- Holds the neck servo inside a small robot's head. The head hangs on this servo and turns with it.
- Datum: the turning axis; x sideways, y to the rear, z up from the head's centre, in mm.
- Servo: case 24 wide from y = -10 to 35, top at z = 10, with an 8 mm boss rising 2 on the axis. M2 threaded corners at (±9, -7) and (±9, 32), at z = 7.3, in open recesses that reach 6.6 in from the case's sides and ends.
- Head shells: posts of the lower shell end at z = 10.2, at (±22, -11) and (±21, 17). The crown's posts come down on top of this part, and 2 mm screws clamp it between them.
- Room: inner radius of the head 39 at this height; a circuit board stands at y = -20.
- A lead with a 5.8 x 4.4 plug must pass upward near (17, 3).
- Loads: 0.1 kg of head, the servo's 1.2 N m stall, falls.
- 2,000 a year.

The shells' posts stand wide and the servo is long and narrow, so the plate is broad in front and runs out in a tongue over the servo's rear. It measures about 52 x 52 mm and stays inside the head's wall and 4.2 mm behind the circuit board.

Glass-filled nylon, moulded 1.8 mm thick, is stiff enough because the screws clamp it at four points. The same four screws hold crown, carrier and lower shell, so the servo needs no frame of its own.

Four hollow posts reach 2.9 mm below the plate to the servo's threaded corners, which lie deeper than its top face. The screw heads sink into the posts' wells. At stall each corner takes about 1.2 / (4 x 0.0215) = 14 N.

An 8.6 mm hole clears the boss. Two 8 mm holes at (±17, 3) pass the lead's plug, whose diagonal is 7.3 mm.

The part in CadQuery (millimetres):

```python
"""Head carrier. It holds the neck servo, and is clamped between the posts of lower shell and crown.

z = 0 is the plate's underside, 10.2 above the head's centre; x and y are as in the brief."""

import math
import cadquery as cq

SERVO_NEAR, SERVO_FAR, SERVO_SIDE, SERVO_FACE = -10, 35, 12, 14
LUG_IN = 3
LUG_SEAT = 11.3
LUG_NEAR, LUG_FAR, LUG_Y = SERVO_NEAR + LUG_IN, SERVO_FAR - LUG_IN, SERVO_SIDE - LUG_IN
IDLER_D = 8
CLEAR = 2.3
POCKET_D = 4.6
POCKET_POST_D = 6.6
POST_FLOOR = 1.5
POST_DRAFT = 0.6
WIRE_HOLE = 8
HEAD_POSTS = [(-22, -11), (22, -11), (-21, 17), (21, 17)]
CARRIER = 1.8


def both(points):
    """The points and their twins on the other side."""
    return [(side * u, v) for u, v in points for side in (1, -1)]


def pocket(points, tip, floor=POST_FLOOR, top=52):
    """The wells for the screws' heads in posts that end at tip, and their holes."""
    long = top - tip - floor
    well = cq.Solid.makeCone(POCKET_D / 2, POCKET_D / 2 + long * math.tan(math.radians(POST_DRAFT)), long)
    wells = (
        cq.Workplane("XY", origin=(0, 0, tip + floor))
        .pushPoints(points)
        .eachpoint(lambda loc: well.moved(loc))
    )
    holes = (
        cq.Workplane("XY", origin=(0, 0, tip - 0.5))
        .pushPoints(points)
        .circle(CLEAR / 2)
        .extrude(floor + 1)
    )
    return wells, holes


LUG_DROP = SERVO_FACE + 0.2 - LUG_SEAT
CARRIER_LUGS = both([(LUG_Y, LUG_NEAR), (LUG_Y, LUG_FAR)])

side = [(26, -15.8, 3.5), (25, 21, 3.5), (14, 24, 3), (12.8, 35.8, 3.6)]
corners = [(x, y) for x, y, _ in side] + [(-x, y) for x, y, _ in side[::-1]]
carrier = cq.Workplane("XY").polyline(corners).close().extrude(CARRIER)
for _, y, r in side:
    carrier = carrier.edges("|Z").filter(lambda e: abs(e.Center().y - y) < 0.01).fillet(r)

lugs = (
    cq.Workplane("XY", origin=(0, 0, -LUG_DROP))
    .pushPoints(CARRIER_LUGS)
    .circle(POCKET_POST_D / 2)
    .extrude(LUG_DROP + 1)
)
wells, holes = pocket(CARRIER_LUGS, -LUG_DROP, top=5)
carrier = carrier.union(lugs).cut(wells).cut(holes)

carrier = (
    carrier.faces(">Z")
    .workplane(origin=(0, 0, CARRIER))
    .hole(IDLER_D + 0.6)
    .pushPoints(HEAD_POSTS)
    .hole(CLEAR)
    .pushPoints(both([(17, 3)]))
    .hole(WIRE_HOLE)
)

result = carrier
```
